This eye joins an air cylinder's rod to a fixed pin, on which it tilts as the cylinder swings a frame.

Datum: the centre of the bearing pair on the pin.

- Bearings: two, each 10 × 30 × 9 mm, side by side. The pin holds their inner rings. The eye must hold the outer rings.
- Rod: M14 × 1.5, square to the pin and aimed at the datum. Its end stands 32 mm away and must be able to come 3 mm nearer for trimming. The rod has 24 mm of thread, which also takes a 7 mm locknut.
- A 24 mm collar on the pin begins 12 mm behind the datum.
- A 50 mm shaft, parallel to the pin, has its axis 68 mm away at the nearest.
- Load: 804 N push and 706 N pull, each once per machine cycle.
- Yearly need: 300.

Loads under 1 kN leave strength to spare, so the eye is milled from 6061-T6 plate and stays light on the end of the rod.

The head is 42 mm across. That leaves 6 mm of wall round the 30 mm bearings and 22 mm to the neighbouring shaft. The bearing seat is bored 0.02 mm under size for a press fit. It is 20 mm deep and ends at a 2 mm lip with a 26 mm opening, so both bearings go in from one side and stop there. The lip's outer face is 11 mm from the centre, 1 mm clear of the collar.

The shank is 22 mm square and ends 46 mm from the centre. Its M14 × 1.5 thread is 17 mm deep: 14 mm holds the rod and 3 mm is left for trimming. The shank's net section at the thread is 484 − 154 = 330 mm², so 804 N gives 2.4 MPa. Fillets of 8 mm lead the shank into the round head.

The part in build123d (millimetres):

```python
"""Rod eye."""

import functools
import itertools
import math
from typing import NamedTuple
from build123d import *

DOWN = (0, 0, -1)
BACK = (0, 1, 0)
G18 = 9.73  # pipe thread G1/8, ISO 228
PG7 = 12.5  # gland thread Pg 7, DIN 40430
COARSE = {3: 0.5, 4: 0.7, 5: 0.8, 6: 1, 8: 1.25, 10: 1.5, 16: 2, G18: 0.907, PG7: 1.27}
DRILL_POINT = 140
LEAD_IN = 0.5  # at the mouth of each fit
TIGHT = 0.02  # by which the seat of a pin or a bearing is under size
TAP_RUN = 3  # pitches of plain hole under a blind thread


class Bore(NamedTuple):
    """A hole that starts at a point and runs the given way: drilled, tapped, reamed, sunk, flat (a counterbore) or seat (a fit)."""

    kind: str
    at: tuple
    way: tuple
    d: float
    depth: float
    blind: bool = False
    fine: float = 0

    @property
    def pitch(self):
        return self.fine or COARSE[self.d]

    @property
    def core(self):
        return round(self.d - self.pitch, 1)

    def point(self, depth):
        return tuple(a + w * depth for a, w in zip(self.at, self.way))


@functools.cache
def hole_shape(hole):
    """What a hole takes away, from z = 0 upward."""
    rows = [(hole.d, 0), (0, hole.d / 2)] if hole.kind == "sunk" else [(hole.d, 0), (hole.d, hole.depth)]
    if hole.kind in ("seat", "reamed"):
        rows[:1] = [(hole.d + 2 * LEAD_IN, 0), (hole.d, LEAD_IN)]
    if hole.blind and hole.kind == "tapped":
        rows += [(hole.core, hole.depth), (hole.core, hole.depth + TAP_RUN * hole.pitch)]
    if hole.kind != "sunk":
        rows += [(0, rows[-1][1] + hole.blind * rows[-1][0] / 2 / math.tan(math.radians(DRILL_POINT / 2)))]
    with BuildPart() as shape:
        revolve(half_section(rows, [(0, 0)]), Axis.Z)
    return shape.part


def cut_holes(holes):
    """Cuts a table of holes into the piece that is being built, each pattern of like holes at once."""
    for like, pattern in itertools.groupby(holes, lambda hole: hole._replace(at=None, way=None)):
        with Locations(*[Plane(hole.at, z_dir=hole.way) for hole in pattern]):
            add(hole_shape(like), mode=Mode.SUBTRACT)


def half_section(outside, inside=None):
    """The half section of a turned piece, from (diameter, z) points that rise in z."""
    inside = inside or [(0, outside[0][1]), (0, outside[-1][1])]
    with BuildSketch(Plane.XZ) as half:
        Polygon(*[(d / 2, z) for d, z in outside + inside[::-1]], align=None)
    return half.sketch


EYE_OD = 30
EYE_W = 9
ROD_EYE_D, ROD_EYE_T, ROD_EYE_L, SWING_ROD_D = 42, 22, 46, 14
ROD_EYE_HOLES = [
    Bore("seat", (0, -ROD_EYE_T / 2, 0), BACK, EYE_OD - TIGHT, ROD_EYE_T / 2 + EYE_W),
    Bore("flat", (0, -ROD_EYE_T / 2, 0), BACK, EYE_OD - 4, ROD_EYE_T),
    Bore("tapped", (0, 0, ROD_EYE_L), DOWN, SWING_ROD_D, 17, True, 1.5),
]

with BuildPart() as eye:
    with BuildSketch(Plane.XZ) as outline:
        Circle(ROD_EYE_D / 2)
        Rectangle(ROD_EYE_T, ROD_EYE_L, align=(Align.CENTER, Align.MIN))
        fillet(outline.vertices().filter_by(lambda v: 1 < v.Y < ROD_EYE_D / 2), 8)
    extrude(amount=ROD_EYE_T / 2, both=True)
    cut_holes(ROD_EYE_HOLES)

result = eye.part
```
